- Lid over the cable deck of a robot's upper arm, where plugs and hose unions are joined.
- Deck outline: round ends of radius 86 mm at x 0 and 70 mm at x 270, joined by hollow arcs of radius 330 on the +z side and 2500 on the −z side.
- Eight M4 threads, 9 deep, in the deck: radius 74.5 about the wide end's centre at 100°, 180°, 260°; radius 58.5 about the narrow end's centre at −80°, 0°, 80°; and at x 135, z 46.5 and −63.5. Angles run from x to z.
- Cables and plugs stand up to 14 mm above the deck.
- The arm swings at up to 300°/s near students: rounded edges, nothing standing out, little mass.
- IP40, indoors. Opened whenever a harness is changed.
- 500 needed a year.

The lid is 426 mm long and moves with the arm, so it should be light and without edges. Injection moulded ABS gives the curved outline, the bosses and the colour in one step.

The outline follows the deck exactly. It's 20 mm high with a 2.5 mm wall, which leaves 17.5 mm inside for contents of 14 mm. The sides have 4° of draft, so a part this long leaves the mould without scraping. A 14 mm radius turns the side into the top; it's kind to a hand and stiffens the long, thin shell.

At each of the eight threads a hollow boss reaches down to the deck. The M4 head sits deep in it, on 2.5 mm of plastic, so short screws do and nothing stands out. The two screws at the waist hold the long edges down between the ends, which keeps the joint closed.

Three details follow from the moulding and from the hands nearby:

- The outermost screws are 403 mm apart. ABS shrinks by 0.4 to 0.7%, so that length can come out 0.6 mm off. The usual 4.5 mm screw holes would take up only 0.5 mm, so these are 5 mm, which takes up 1 mm.
- At x 135, z 46.5 a plain round boss would stand only 0.4 mm from the side wall at the deck. The slit between them would be 4 mm deep, and the sliver of mould steel that forms it would soon break. So it's filled, and boss and wall are one down to the deck.
- The mouths of the eight screw wells have a 1 mm radius, as a hand can meet them. Left sharp, the edge at that same boss would be as keen as 45°.

The model, in CadQuery:

```python
"""Arm cover. The deck is the plane y = 106, and the lid rises from it toward +y."""

import math
import cadquery as cq

SCREW_D = 4
SCREW_PLAY = 1  # of a screw in its hole; it takes up the spread in the moulding's shrinkage
CAP_HEAD = 7  # ISO 4762: head
COVER_WALL = 2.5
ARM_LENGTH = 270
COVER_SEAT = 2.5
ARM_ENDS, ARM_WAIST, ARM_BACK = (86, 70), 330, 2500  # radii of the two ends and the two hollow edges
ARM_RIM = 106
ARM_COVER_H = 20
ARM_COVER_EDGE = 14
WELL_EDGE = 1  # radius at the mouths of the screw wells


def circle_of(angles, diameter, x=0):
    """Points (x, z) on a pitch circle, from a list of angles. They run from x to z."""
    return [(x + diameter / 2 * math.cos(math.radians(a)), diameter / 2 * math.sin(math.radians(a))) for a in angles]


ARM_COVER_THREADS = [
    *circle_of([100, 180, 260], 2 * ARM_ENDS[0] - 23),
    *circle_of([-80, 0, 80], 2 * ARM_ENDS[1] - 23, ARM_LENGTH),
    (ARM_LENGTH / 2, 46.5),
    (ARM_LENGTH / 2, -63.5),
]


def spun(section, x, y, z):
    """A half section of (diameter, height), revolved about the upright axis through a point."""
    return (
        cq.Workplane("XY", origin=(x, y, z))
        .polyline([(d / 2, h) for d, h in section])
        .close()
        .revolve(360, (0, 0, 0), (0, 1, 0))
    )


def boss(d, x, z, length=24, draft=1.5):
    wide = d + 2 * length * math.tan(math.radians(draft))
    return spun([(0, 0), (d, 0), (wide, length), (0, length)], x, ARM_RIM - 2, z)


def arm_outline(y, wall=0):
    """The upper arm from the side: two round ends and two hollow edges that touch them."""
    r1, r2 = (r - wall for r in ARM_ENDS)
    a, b, edges = cq.Vector(0, 0), cq.Vector(ARM_LENGTH, 0), []
    for side, radius in ((1, ARM_WAIST + wall), (-1, ARM_BACK + wall)):
        x = ((r1 + radius) ** 2 - (r2 + radius) ** 2 + ARM_LENGTH**2) / (2 * ARM_LENGTH)
        centre = cq.Vector(x, side * math.sqrt((r1 + radius) ** 2 - x * x))
        p = a + (centre - a).normalized() * r1
        q = b + (centre - b).normalized() * r2
        middle = centre + ((p + q) * 0.5 - centre).normalized() * radius
        edges.append([(v.x, v.y) for v in (p, middle, q)])
    (p1, m1, q1), (p2, m2, q2) = edges
    return (
        cq.Workplane("XZ", origin=(0, y, 0))
        .moveTo(*p1)
        .threePointArc(m1, q1)
        .threePointArc((ARM_LENGTH + r2, 0), q2)
        .threePointArc(m2, p2)
        .threePointArc((-r1, 0), p1)
        .close()
    )


def arm_shell(y0, y1, wall, draft, edge):
    """The arm's outline, drawn from y0 to y1 with draft and rounded there."""
    return arm_outline(y0, wall).extrude(-(y1 - y0), taper=draft).faces(">Y").edges().fillet(edge)


top = ARM_RIM + ARM_COVER_H

# the sunk screw holes outside
well = CAP_HEAD + 1
hole = [
    (0, -1),
    (SCREW_D + SCREW_PLAY, -1),
    (SCREW_D + SCREW_PLAY, COVER_SEAT),
    (well, COVER_SEAT),
    (well + 24 / 20, 24),
    (0, 24),
]
outside = arm_shell(ARM_RIM, top, 0, 4, ARM_COVER_EDGE)
for x, z in ARM_COVER_THREADS:
    outside = outside.cut(spun(hole, x, ARM_RIM, z))


def is_mouth(edge):
    c = edge.Center()
    return c.y > top - 6 and min(math.hypot(c.x - x, c.z - z) for x, z in ARM_COVER_THREADS) < 5


outside = outside.edges().filter(is_mouth).fillet(WELL_EDGE)

# the room inside, less the bosses
room = arm_shell(ARM_RIM - 1, top - COVER_WALL, COVER_WALL, 4, ARM_COVER_EDGE - COVER_WALL)
for x, z in ARM_COVER_THREADS:
    room = room.cut(boss(well + 3.4, x, z))
slit_x, slit_z = ARM_COVER_THREADS[-2]
# between a waist boss and the side wall; it is filled, as the mould's steel would be too thin there
room = room.cut(boss(8, slit_x, slit_z + 6))

result = outside.cut(room)
```
